- Under a robot's turret, this part grips the cable harness and drags it round as the base axis turns, up to 127°/s both ways.
- Datum: the flat underside of a cast lug, 24 mm wide and 80 mm long, with two M6 threads 16 mm apart along its length.
- Harness clamp: a bought saddle with M6 weld nuts 100 mm apart. It bears on an upright face 20 mm to one side of the nearer thread, and its centre is 88 mm below the lug.
- The harness climbs there, so the clamp's screw line leans 22° from vertical, its top to the left as seen from the clamp's side.
- A fixed slide plate lies 162 mm below the lug and mustn't be touched.
- Drag: allow 100 N either way. Greasy, enclosed space.
- Yearly need: 400.

A horizontal lug and an upright clamp face call for an angle bracket. One bend in 4 mm S235 makes it; the blank is laser-cut with all its holes and zinc-plated after bending.

The foot is 44 mm long, with 6.6 mm holes 20 and 36 mm from the leg's outer face. That keeps the nearer screw head clear of the 4 mm bend radius. The leg hangs 146 mm down, 16 mm short of the slide plate.

Width is set by the leaning clamp. Its holes lie 18.7 mm to each side of the middle, so 52 mm leaves 4 mm of steel outside them.

If the whole 100 N pushed flat against the leg, the bend would see 100 × 88 / (52 × 4² / 6) ≈ 63 MPa, so no gusset is needed.

The part in OpenSCAD (millimetres):

```openscad
// Harness hanger.

$fn = 96;

clear_m6 = 6.6;
turret_ribs = 250;
saddle_screws = 100;

turn_z = 162;
rise = 22;
w = 52;
t = 4;
bend = 4;
foot = 44;
screws = [20, 36];
end = 58;

saddle_z = turret_ribs - turn_z;
hanger_leg = saddle_z + end;
eps = 0.5;

function arc(centre, r, from, to, steps = 24) =
    [for (i = [0 : steps])
        let (a = from + (to - from) * i / steps)
        centre + r * [cos(a), sin(a)]];

module profile() {
    centre = [-bend - t, bend + t];
    polygon(concat(
        [[-foot, 0]],
        arc(centre, bend + t, -90, 0),
        [[0, hanger_leg], [-t, hanger_leg]],
        arc(centre, bend, 0, -90),
        [[-foot, t]]
    ));
}

module screw_hole() {
    translate([0, 0, -eps])
        cylinder(d = clear_m6, h = t + 2 * eps);
}

module turret_holes() {
    for (x = screws)
        translate([-x, 0, 0])
            screw_hole();
}

module saddle_holes() {
    translate([0, 0, saddle_z])
        rotate([rise, 0, 0])
            for (s = [1, -1])
                translate([0, 0, s * saddle_screws / 2])
                    rotate([0, -90, 0])
                        screw_hole();
}

difference() {
    rotate([90, 0, 0])
        linear_extrude(height = w, center = true)
            profile();
    turret_holes();
    saddle_holes();
}
```
